- Gives the tension dial of a pair of shears its clicks, and passes the dial's clamping force to the springs beneath.
- Datum: the face on which the dial's collar bears, 4.2 to 5.2 mm across.
- Dial underside: 0.36 mm above the datum, with 24 conical hollows, 0.8 mm wide with 30-degree flanks, on a 3.75 mm radius.
- Screw through the middle: 3.15 mm square with corners rounded to 3.97 mm. The plate must slide on it but not turn.
- Below: the inner edge of a disc spring, 4.2 mm bore; its rim falls away.
- The pocket round it is 9.2 mm across.
- Clamping force up to 39 N. The clicks must not compress the disc springs.
- Oil, moisture, some hair. 4,000 needed yearly.

Clamping and clicking have to be kept apart, so each gets its own part of the plate. The flat hub, 5.2 mm across to match the collar, passes the clamping force straight to the disc spring. Two arms do the clicking and flex alone.

Each arm is 1.4 mm wide and sweeps 120 degrees on the 3.75 mm radius, which gives it length to bend within the pocket. As fitted it is bent up 4 degrees, and it ends in an embossed bump rounded to 0.7 mm radius. The bump rides about 0.12 mm out of a hollow at each click. The model shows the arms as fitted. Free, they must stand at 8 degrees, so that each presses with about 1.3 N in a hollow and 2 N on a crest; made to the model's 4 degrees, they would rest in the hollows without force. Over the arms the plate measures 8.9 mm, 0.15 mm a side clear of the pocket.

The material is 0.3 mm stainless spring strip (301), pierced, embossed, bent and blanked in one die. The 3.2 mm square hole has its corners cut to a 4.1 mm circle to follow the screw.

The model, in CadQuery:

```python
"""Click plate, its arms drawn as fitted. Z = 0 is the hub's underside; the datum, where the collar bears, is its top at Z = 0.3."""

from math import asin, cos, degrees, radians, sin, sqrt
import cadquery as cq

BORE_D = 4
SQUARE_HOLE = 3.2
PLATE_HUB, PLATE_T, PLATE_PLAY, PLATE_CORNER = 5.2, 0.3, 0.1, 0.2  # click plate
ARMS, ARM_W, ARM_ARC = 2, 1.4, 120  # its two spring arms carry the detent, its hub the clamping force
ARM_RISE = 4
CLICK_R = 3.75
BUMP_R = 0.7
BUMP_H = 0.22

inner_r, outer_r = CLICK_R - ARM_W / 2, CLICK_R + ARM_W / 2
end_x, end_y = cos(radians(ARM_ARC)), sin(radians(ARM_ARC))


def plate_hole():
    return (
        cq.Workplane("XY")
        .rect(SQUARE_HOLE, SQUARE_HOLE)
        .extrude(PLATE_T)
        .intersect(cq.Workplane("XY").circle((BORE_D + PLATE_PLAY) / 2).extrude(PLATE_T))
    )


# a spoke and a curved arm, drawn with the spoke along x
arm = (
    cq.Workplane("XY")
    .moveTo(SQUARE_HOLE / 2, -ARM_W / 2)
    .lineTo(CLICK_R, -ARM_W / 2)
    .tangentArcPoint((outer_r, 0), relative=False)
    .tangentArcPoint((outer_r * end_x, outer_r * end_y), relative=False)
    .tangentArcPoint((inner_r * end_x, inner_r * end_y), relative=False)
    .tangentArcPoint((sqrt(inner_r**2 - (ARM_W / 2) ** 2), ARM_W / 2), relative=False)
    .lineTo(SQUARE_HOLE / 2, ARM_W / 2)
    .close()
    .extrude(PLATE_T)
    .rotate((0, 0, 0), (0, 0, 1), 90 - ARM_ARC)
)

# embossed bump
bump = (
    cq.Workplane("XY")
    .sphere(BUMP_R, angle1=degrees(asin(1 - BUMP_H / BUMP_R)), angle2=90)
    .translate((0, CLICK_R, BUMP_H - BUMP_R))
)
arm = arm.union(bump.translate((0, 0, PLATE_T))).cut(bump)

# a quarter turn before the bump
beyond_bend = (
    cq.Workplane("XY")
    .box(4 * CLICK_R, 4 * CLICK_R, 4 * CLICK_R, centered=(True, False, True))
    .rotate((0, 0, 0), (1, 0, 0), ARM_RISE / 2)
)
bent = arm.cut(beyond_bend).union(
    arm.rotate((0, 0, 0), (1, 0, 0), ARM_RISE).intersect(beyond_bend)
)

plate = cq.Workplane("XY").circle(PLATE_HUB / 2).extrude(PLATE_T)
for i in range(ARMS):
    plate = plate.union(bent.rotate((0, 0, 0), (0, 0, 1), i * 360 / ARMS))

# corners between hub, spokes and arms
plate = (
    plate.edges("|Z")
    .filter(lambda e: e.Center().Length < CLICK_R and abs(e.Center().y) > PLATE_CORNER)
    .fillet(PLATE_CORNER)
)

result = plate.cut(plate_hole())
```
